- Hollow journal on the undriven side of a robot's shoulder joint. Leads pass through it beside a motor.
- Datum: the arm's middle plane, measured outward along the joint's axis.
- Arm: seat at 51 mm in a 126 mm bore, six M4 threads on a 115 mm circle.
- Shaft seal 105 × 130 × 6, from 63.3 to 69.3. It is pushed on from outside.
- Ball bearing 100 × 125 × 13, from 69.5 to 82.5, held outward by a 3 mm circlip.
- The motor's brake inside is 72 mm in diameter. Lead plugs 7 × 9 mm must pass it.
- A plastic edge guard snaps into the bore from the outer end; its barbs are 91.2 mm across, from 79.2 to 81.7.
- Radial load at the bearing up to 2.7 kN; speed 320°/s; grit at the seal.
- 400 needed yearly.

The plugs set the bore. At 90 mm the gap beside the brake is 9 mm, and a plug passes with its 7 mm side across it. The bearing seat is 100 mm, so the wall there is 5 mm. Load hardly matters: 2.7 kN acting 19 mm from the flange bends the tube with about 1 N/mm².

Wear does matter. I turn the part from C45, induction harden it, and grind the seal track and bearing seat. The 105 mm track ends in a 1.5 mm long, 20° cone, which opens the seal's lip as it comes over from the smaller seat. The step behind the cone stops the bearing.

The flange is 6 mm thick and centres in the arm's bore. Six M4 screws hold it.

Two grooves weaken the tube, so they lie side by side and don't overlap. The guard's groove in the bore ends at 81.9 mm, and the circlip's begins at 82.5 mm. The thinnest metal is the 2.4 mm between their corners. It lies under the bearing's outer edge, but 6 mm outward of the bearing's middle, so the bending between there and the flange doesn't pass through it.

CAD program (CadQuery, mm):

```python
"""J2 trunnion."""

import math
import cadquery as cq

CLEAR = 4.5
CONE = math.tan(math.radians(20))  # the lead-in that a seal's lip rides up
SLIP = 0.04

# The idle side of a forked joint: lip seal, ball bearing and circlip on a hollow trunnion, measured outward from the joint's middle.
bore, seat, track = 90, 100, 105
flange = (126, 51, 57)  # diameter, from, to
seal = (63.3, 6)  # from, width
bearing = (69.5, 13)  # from, width
clip = (96.5, 3, 3.15)  # groove diameter, thickness, groove width
end = 93.2
BARB, BARB_LENGTH, BARB_ROOM = 0.6, 2.5, 0.3  # at 0 C the barb still stands 0.5 in its groove
guard_length = 14

# From the flange outward: seal track with its cone, bearing seat and circlip groove.
cone = seal[1] / 4
outside = flange[0] / 2 - SLIP / 2
profile = [
    (bore / 2, flange[1]),
    (outside, flange[1]),
    (outside, flange[2]),
    (track / 2, flange[2]),
    (track / 2, bearing[0] - cone),
    (track / 2 - cone * CONE, bearing[0]),
    (seat / 2, bearing[0]),
    (seat / 2, end),
    (bore / 2, end),
]
hollow = (
    cq.Workplane("XZ")
    .polyline(profile)
    .close()
    .revolve(360, (0, 0), (0, 1))
    .edges(cq.selectors.RadiusNthSelector(0))
    .chamfer(0.4)
    .edges(cq.selectors.RadiusNthSelector(-1))
    .chamfer(0.4)
    .faces(">Z")
    .edges(cq.selectors.RadiusNthSelector(-1))
    .chamfer(0.4)
)

clip_groove = (
    cq.Workplane("XY", origin=(0, 0, sum(bearing)))
    .circle(seat)
    .circle(clip[0] / 2)
    .extrude(clip[2])
)

# In the bore
tip = end - guard_length
barb_groove = (
    cq.Workplane("XY", origin=(0, 0, tip - BARB_ROOM))
    .circle(bore / 2 + BARB + BARB_ROOM)
    .circle((bore - 1) / 2)
    .extrude(BARB_ROOM + BARB_LENGTH + 0.2)
)

screw_holes = (
    cq.Workplane("XY", origin=(0, 0, flange[1]))
    .polarArray(115 / 2, 30, 360, 6)
    .circle(CLEAR / 2)
    .extrude(flange[2] - flange[1])
)

result = hollow.cut(clip_groove).cut(barb_groove).cut(screw_holes)
```
